Behind a robot arm's foot, cables come up through a flat steel plate and are hidden by a low removable cover. We need the part that stands on that plate and holds the cover. Measure from the arm's axis, x rearward, and from the plate's surface. The plate has M6 threads at x = 180, 80 mm to either side. The cable entry is centred at x = 249 and measures 38 mm along x and 100 mm across. The foot's base plate ends at x = 115. Inside, the cover is 206 mm wide, its rear wall is at x = 275 and its ceiling 68.5 mm up. An M6 thumb screw enters through each side at x = 158, 37.5 mm up. The cover weighs about 1 kg, comes off by hand for service and rides on a lift in a dusty hall. Yearly need: 200.

The cover needs two firm side walls with a thread in each, and the plate needs a flat foot, so the part is a channel. It is laser-cut from 3 mm S235 and folded twice. At 200 a year that needs no tool of its own.

Over its sides it measures 205.6 mm, which leaves the cover 0.2 mm on each side, so the thumb screws do not pull the cover's walls inward. The sides rise 66.5 mm and stop 2 mm under the cover's ceiling.

Three millimetres would give an M6 thread only three turns. Each side therefore has a Ø8.7 mm hole for a self-clinching nut, which stands repeated opening.

A notch 45 mm deep and 106 mm wide in the rear edge clears the cable entry by 3 mm at its front and sides. Two Ø6.6 mm holes take the screws into the plate.

The part in CadQuery (millimetres):

```python
"""Cable tray. Stands on the plate, round the cable entry; its sides carry the cover."""

import cadquery as cq

CLEAR = {3: 3.4, 4: 4.5, 5: 5.5, 6: 6.6, 8: 9, 10: 11, 12: 13.5, 16: 17.5}
CLINCH = {4: dict(hole=5.4, d=7.9, h=2), 6: dict(hole=8.7, d=11, h=4)}  # self-clinching nuts
CAB_TOP = 1260
SHEET = 2
SKIN = 0.5
BOX_W = 210
BOX_TOP = 1331
TRAY_X, TRAY_Z, TRAY_T, TRAY_SCREWS, TRAY_NOTCH = (122, 272), CAB_TOP + SKIN, 3, [(180, -80), (180, 80)], (45, 106)
BOX_SCREW = (158, 1298)

(x0, x1), half = TRAY_X, BOX_W / 2 - SHEET - 0.2
height = BOX_TOP - 2 * SHEET - TRAY_Z
inner = half - TRAY_T
bend = half - 2 * TRAY_T  # where the flat of the base ends

# folded sheet, inner bend radius equal to its thickness
tray = (
    cq.Workplane("YZ", origin=(x0, 0, 0))
    .moveTo(-half, height)
    .lineTo(-half, 2 * TRAY_T)
    .tangentArcPoint((-bend, 0), relative=False)
    .lineTo(bend, 0)
    .tangentArcPoint((half, 2 * TRAY_T), relative=False)
    .lineTo(half, height)
    .lineTo(inner, height)
    .lineTo(inner, 2 * TRAY_T)
    .tangentArcPoint((bend, TRAY_T), relative=False)
    .lineTo(-bend, TRAY_T)
    .tangentArcPoint((-inner, 2 * TRAY_T), relative=False)
    .lineTo(-inner, height)
    .close()
    .extrude(x1 - x0)
)

notch = (
    cq.Workplane("XY", origin=(x1, 0, 0))
    .box(2 * TRAY_NOTCH[0], TRAY_NOTCH[1], 4 * TRAY_T)
    .edges("|Z")
    .fillet(5)
)
screws = cq.Workplane("XY").pushPoints(TRAY_SCREWS).circle(CLEAR[6] / 2).extrude(2 * TRAY_T, both=True)
nuts = (
    cq.Workplane("XZ", origin=(BOX_SCREW[0], 0, BOX_SCREW[1] - TRAY_Z))
    .circle(CLINCH[6]["hole"] / 2)
    .extrude(BOX_W / 2, both=True)
)

result = tray.cut(notch).cut(screws).cut(nuts)
```
